- Two in each tracked carrier, 400 a year.
- Job: ties the free front end of a track beam's inner side plate to the hull beside it.
- Datum: sprocket shaft's axis; x toward the rear, z up.
- Hull wall (3 mm steel) and side plate (5 mm steel) are parallel, 40 mm apart, both welded structures.
- A bearing housing on the side plate reaches x 62.5 mm. Behind x 128 mm the plate's top edge is at z +2 mm. The first roller's axle lies at x 103, z -105 mm.
- Loads: 3.8 kN of track pull along x; about 1.5 kN sideways in a turn.
- Mud and stones.

The side plate is stiff in its own plane but would flap sideways at its free end. A flat plate laid level across the 40 mm gap stops that, and also takes part of the track's pull in shear.

It is a plain rectangle, 100 x 40 mm, laser cut from 5 mm S235 and welded along both long edges. If it took the whole 3.8 kN, shear would be 3,800 / (100 x 5) = 8 MPa, with about 9 MPa of bending in its plane. The sideways 1.5 kN adds 3 MPa. The length is there for long welds on the thin hull wall, not for strength.

It lies from x 80 to 180 mm, which leaves 17.5 mm to the bearing housing, and just below the plate's top edge, where both faces can be welded. It is coated with the chassis.

The part in OpenSCAD (millimetres):

```openscad
// Nose brace, drawn about its own middle with its underside at z = 0.
//
// In place, that point lies 130 mm behind the sprocket shaft's axis and 8 mm below it.

$fn = 96;

tub_half = 260;
track_y = 370;
plate_t = 5;
plate_gap = 130;
brace_x = [275, 375];  // from the machine's front, where the sprocket's shaft is at 195
plate_half = plate_gap / 2 + plate_t;
inner_y = track_y - plate_half;

module nose_brace() {
    translate([0, 0, plate_t / 2])
        cube([brace_x[1] - brace_x[0], inner_y - tub_half, plate_t], center = true);
}

nose_brace();
```
